Between a toy's motor worm and its next gear, one rotating part must take the speed from 7,500 to about 310 rpm and pass it on at a further 3:1. It turns on an upright steel pin of 2 mm between two stops 6 mm apart; from the lower stop, the worm's axis lies 4.3 mm up and 8.6 mm from the pin (acetal, single start, module 0.5, pitch diameter 5 mm), and the next gear lies from 0.2 to 2.4 mm up, with its axis 10.1 mm from the pin (acetal, 30 teeth, module 0.5, profile shift −0.3). When the toy's clutch slips it carries about 11 mN·m, in grease, and 60,000 are needed a year.

Two meshes at different heights call for a wheel above and a pinion below. I mould both in one piece, from one side of the mould, so they stay concentric. PA6 is my choice because both mates are acetal, and unlike plastics wear each other less.

The wheel has 24 teeth for the worm and is 3 mm thick, centred on the worm's axis. Its teeth are straight, so it draws without unscrewing. Contact with the thread is then local, but the force is only 11 / 6 = 1.8 N.

The 3:1 step gives a pinion of ten teeth. I shift them outward by 0.3 of a module against undercut, which matches the next gear and leaves almost 1 mm of wall round the 2.1 mm bore. The pinion is 2.7 mm high, so the wheel clears the gear below. At 5.7 mm overall the part keeps 0.3 mm of end play.

CAD program (CadQuery, mm):

```python
"""Worm wheel."""

import math
import cadquery as cq

MODULE = 0.5
PRESSURE_ANGLE = 20
ADDENDUM = 1.15
SHIFT = 0.3
BACKLASH = 0.04
WORM_WHEEL_TEETH = 24
PINION_TEETH = 10
WHEEL_PINION_H = 2.7
WHEEL_FACE = 3
GEAR_PIN_D = 2
RUN_PLAY = 0.1
LEAD = 0.3


def polar(r, angle):
    return r * math.cos(math.radians(angle)), r * math.sin(math.radians(angle))


def gear_outline(teeth, z=0.0, shift=0.0, thinning=BACKLASH):
    """Involute teeth, the first on +x."""
    pitch, alpha = MODULE * teeth / 2, math.radians(PRESSURE_ANGLE)
    base, root, tip = pitch * math.cos(alpha), pitch - MODULE * (1.25 - shift), pitch + MODULE * (ADDENDUM + min(shift, 0))
    involute = lambda a: math.tan(a) - a
    half = lambda r: math.degrees((MODULE * (math.pi / 2 + 2 * shift * math.tan(alpha)) - thinning) / (2 * pitch) + involute(alpha) - involute(math.acos(min(base / r, 1))))
    start = max(base, root)
    middle = (start + tip) / 2
    step = 360 / teeth

    outline = cq.Workplane("XY", origin=(0, 0, z)).moveTo(*polar(root, -half(start)))
    for n in range(teeth):
        a = step * n
        if root < base:
            outline = outline.lineTo(*polar(base, a - half(base)))
        outline = (
            outline
            .threePointArc(polar(middle, a - half(middle)), polar(tip, a - half(tip)))
            .threePointArc(polar(tip, a), polar(tip, a + half(tip)))
            .threePointArc(polar(middle, a + half(middle)), polar(start, a + half(start)))
        )
        if root < base:
            outline = outline.lineTo(*polar(root, a + half(base)))
        outline = outline.threePointArc(polar(root, a + step / 2), polar(root, a + step - half(start)))
    return outline.close()


pinion = gear_outline(PINION_TEETH, shift=SHIFT).extrude(WHEEL_PINION_H)
wheel = gear_outline(WORM_WHEEL_TEETH, z=WHEEL_PINION_H).extrude(WHEEL_FACE)

# A bore with a lead-in at the pinion end
bore_d = GEAR_PIN_D + RUN_PLAY
result = (
    pinion.union(wheel)
    .faces("<Z")
    .workplane(origin=(0, 0, 0))
    .cskHole(bore_d, bore_d + 2 * LEAD, 90)
)
```
